A linear actuator lowers the floor wheels of a stair-climbing cart, and its rear eye needs an anchor on the frame's tail cross tube. The tube is 40 × 40 × 3 mm with 4 mm corners. From its axis, the eye's 12 mm pin lies 66 mm toward the nose and 101 mm up. The eye is 24 mm wide, and one of these parts stands on each side of it, which makes 1,200 a year. The actuator pushes with up to 8 kN, nearly parallel to the frame and toward the tail, so each part takes 4 kN. Stair edges can come within 33 mm of the tube's axis from below, and the cart works outdoors in rain.

A force of 4 kN acting some 90 mm from the tube's axis wants to roll the anchor round the tube. A plate welded to one face would load that thin wall, so this one is threaded over the tube: a 40.3 mm square window fits round all four sides and is welded there.

It is laser-cut from 5 mm S355 plate, which gives window, outline and pin hole in one cut. The outline widens from a 14 mm radius round the pin to about 82 mm just above the tube. There the bending is 4 kN × 73 mm = 290 N m, or 52 MPa. The pin presses its hole with 4,000 / (12 × 5) = 67 MPa.

The lower edge ends 28 mm below the tube's axis, 5 mm clear of the stair edges. The laser cuts the pin hole at 11.5 mm, smaller than drawn. It is reamed to the drawn 12.1 mm in line with its partner after welding, since the heat moves both plates.

CAD program (CadQuery, mm):

```python
"""Arm ram lug, seen from the side: x runs toward the tail and y up, with the tail cross tube's axis at (332, 0)."""

from math import cos, radians, sin
import cadquery as cq


def turned(x, z, angle, about=(0, 0)):
    """The point (x, z) turned anticlockwise and carried to about."""
    c, s = cos(radians(angle)), sin(radians(angle))
    return about[0] + x * c - z * s, about[1] + x * s + z * c


tail_tube = (40, 40, 3)
tail_cross_x = 332
pin_hole_d = 12.1
lug_t = 5
lug_r = 14
arm_ram_at = (266, 101)


def corner_r(section):
    return section[2] + 1


def make_arm_ram_lug():
    """A plate that is threaded on the tail cross tube and carries an actuator's rear pin."""
    plate = (
        cq.Workplane("XY")
        .polyline([
            turned(lug_r, 0, 195, arm_ram_at),
            (tail_cross_x - 30, -28),
            (tail_cross_x + 30, -28),
            (tail_cross_x + 30, 28),
            turned(lug_r, 0, 45, arm_ram_at),
        ])
        .close()
        .extrude(lug_t)
        .edges("|Z").edges("<Y").fillet(8)
        .edges(cq.selectors.NearestToPointSelector((tail_cross_x + 30, 28, lug_t / 2))).fillet(10)
    )
    boss = cq.Workplane("XY").moveTo(*arm_ram_at).circle(lug_r).extrude(lug_t)
    tube = (
        cq.Workplane("XY")
        .moveTo(tail_cross_x, 0)
        .rect(tail_tube[0] + 0.3, tail_tube[1] + 0.3)
        .extrude(lug_t)
        .edges("|Z").fillet(corner_r(tail_tube))
    )
    pin = cq.Workplane("XY").moveTo(*arm_ram_at).circle(pin_hole_d / 2).extrude(lug_t)
    return plate.union(boss).cut(tube).cut(pin)


result = make_arm_ram_lug()
```
